An engine and its alternator stand on two crosswise beams, each on two rubber mounts. One design must serve both places.

Datum: middle of the beam, level with the mounts' top faces.
- Mounts: M8 studs, 20 mm long, at ±176 mm. Each has a steel cap 34 across and 8 high; the rubber below it is 45 across at the top and 54 at its foot. No edge may touch the rubber.
- The machine's feet rest 28 mm above the datum. The alternator's foot takes M10 bolts at ±68, the engine's at ±129.
- The alternator's beam carries 58 kg at each end. Allow double for jolts.
- Bolt heads must fit underneath.
- Damp, warm air; 40,000 beams a year.

I press a channel from 3.42 mm DC01, open below, and zinc plate it. It is 56 mm wide, with room inside for the bolt heads. Its top carries holes for both feet, so one set of tools makes both beams. The pair drawn midway between them, at ±98.5 mm, serves neither foot: leave its punches out of the tools.

Worst bending is at the alternator's bolts: 2 x 58 x 9.81 = 1140 N, times 176 - 68 = 108 mm, is 123 N m. The channel is 29 mm deep there and keeps about 1320 mm³ beside a bolt hole, so the stress is about 93 MPa. DC01 yields at 140 or more.

The ends step down on to the mounts. Two darts stiffen each step, and the skirts dip to 15 mm below the datum there to keep the channel deep.

Over the mounts the skirts rise again to 3 mm below the datum. The rubber starts 8 below it, so 5 mm stays free.

CAD program (FreeCAD, mm):

```python
"""Cross support. A pressed channel whose ends step down on to the mounts, with two darts in each step."""

import math
import FreeCAD as App
import Part
from FreeCAD import Vector

GAUGE_10 = 3.42
SUPPORT_W = 56
SUPPORT_TOP = 92
SUPPORT_T = GAUGE_10
SUPPORT_STEP, SUPPORT_EDGE, DART_X, DART_R, DART_SLOPE = (149, 157), 9, 16, 5.5, 37
MOUNT_Y = 176
MOUNT_TOP = 64
SUPPORT_SKIRT = [(124, -1, 20), (141, -15, 10), (155, -15, 10), (170, -3, 20), (210, -3)]  # its lower edge, as y, z and radius
ENGINE_BOLT_Y = 129
FOOT_BOLT_Y = 68
X, Y, Z = Vector(1, 0, 0), Vector(0, 1, 0), Vector(0, 0, 1)
SIDES = (-1, 1)
CLEARANCE = {2.9: 3.2, 3: 3.2, 4: 4.5, 5: 5.5, 6: 6.6, 8: 9, 10: 11}


def rounded(corners, radii):
    """A closed wire through the corners, each rounded by its radius."""
    turns = []
    for i, (c, r) in enumerate(zip(corners, radii)):
        if not r:
            turns.append((c, None, c))
            continue
        u = (corners[i - 1] - c).normalize()
        v = (corners[(i + 1) % len(corners)] - c).normalize()
        half = u.getAngle(v) / 2
        reach = r / math.tan(half)
        turns.append((c + u * reach, c + (u + v).normalize() * (r / math.sin(half) - r), c + v * reach))
    edges = []
    for i, (start, middle, end) in enumerate(turns):
        if middle is not None:
            edges.append(Part.Arc(start, middle, end).toShape())
        onward = turns[(i + 1) % len(turns)][0]
        if (onward - end).Length > 1e-6:
            edges.append(Part.LineSegment(end, onward).toShape())
    return Part.Wire(edges)


def both_sides(half):
    """The points of an outline that is symmetric about u = 0."""
    return [*half, *[(-p[0], *p[1:]) for p in half[::-1] if p[0]]]


def beside(points, gap, closed=False):
    """The line that runs gap to the left of the points."""
    corners, shifted = [Vector(p[0], p[1], 0) for p in points], []
    for i, c in enumerate(corners):
        before, after = c - corners[i - 1], corners[(i + 1) % len(corners)] - c
        if not closed:
            before, after = (after if i == 0 else before), (before if i == len(corners) - 1 else after)
        m, n = Z.cross(before).normalize(), Z.cross(after).normalize()
        p = c + (m + n) * (gap / (1 + m.dot(n)))
        shifted.append((p.x, p.y))
    return shifted


def prism(points, axis, start, end):
    """Extrudes an outline of (u, v) or (u, v, radius) along an axis: (y, z) along X, (x, z) along Y, (x, y) along Z."""
    if axis is X:
        corners = [Vector(start, p[0], p[1]) for p in points]
    elif axis is Y:
        corners = [Vector(p[0], start, p[1]) for p in points]
    else:
        corners = [Vector(p[0], p[1], start) for p in points]
    radii = [p[2] if len(p) > 2 else 0 for p in points]
    return Part.Face(rounded(corners, radii)).extrude(axis * (end - start))


def support_form(under):
    """All that lies below a cross support's top face, or that much under it; z = 0 lies on the mounts."""
    high, nose, (knee, heel) = SUPPORT_TOP - MOUNT_TOP, MOUNT_Y + SUPPORT_W / 2, SUPPORT_STEP
    tip, heel, knee, _ = beside([(nose + 1, SUPPORT_T), (heel, SUPPORT_T), (knee, high), (0, high)], under)
    form = prism(both_sides([(nose + 1, -high), tip, (*heel, 5 + under), (*knee, 12 - under)]), X, -SUPPORT_W, SUPPORT_W)

    u, v, r = SUPPORT_W / 2 - under, nose - under, SUPPORT_W / 2 - 1 - under
    form = form.common(prism([(-u, -v, r), (u, -v, r), (u, v, r), (-u, v, r)], Z, -high - 1, high + 1))

    edges = [e for e in form.Edges
             if e.BoundBox.ZMin > -1 and (abs(e.CenterOfMass.x) > 1 or abs(e.CenterOfMass.y) > MOUNT_Y)]
    form = form.makeFillet(SUPPORT_EDGE - under, edges)

    right, top, left = beside(both_sides([(9.5, -14), (0, 21)]), under, closed=True)
    darts = []
    for turn in (0, 180):
        frame = App.Placement(Vector(0, 0, 0), App.Rotation(Z, turn)) * App.Placement(
            Vector(0, SUPPORT_STEP[0] - 6, 19), App.Rotation(X, -DART_SLOPE))
        for s in SIDES:
            points = [(s * DART_X + x, z, r) for (x, z), r in ((right, 0), (top, DART_R - under), (left, 0))]
            darts.append(prism(points, Y, 0, 45).transformed(frame.toMatrix()))
    return form.fuse(darts).removeSplitter()


def support_holes():
    """In the top, for either foot, with an unused pair midway between theirs, and in the ends."""
    places = [(CLEARANCE[10], y) for y in (FOOT_BOLT_Y, (FOOT_BOLT_Y + ENGINE_BOLT_Y) / 2, ENGINE_BOLT_Y)]
    places.append((CLEARANCE[8], MOUNT_Y))
    return [Part.makeCylinder(d / 2, high + 2, Vector(0, s * y, -1)) for d, y in places for s in SIDES]


high = SUPPORT_TOP - MOUNT_TOP
support = support_form(0).cut(support_form(SUPPORT_T))
support = support.common(prism(both_sides([*SUPPORT_SKIRT, (SUPPORT_SKIRT[-1][0], high + 1)]), X, -SUPPORT_W, SUPPORT_W))
support = support.cut(support_holes())

result = support.removeSplitter()
Part.show(result)
```
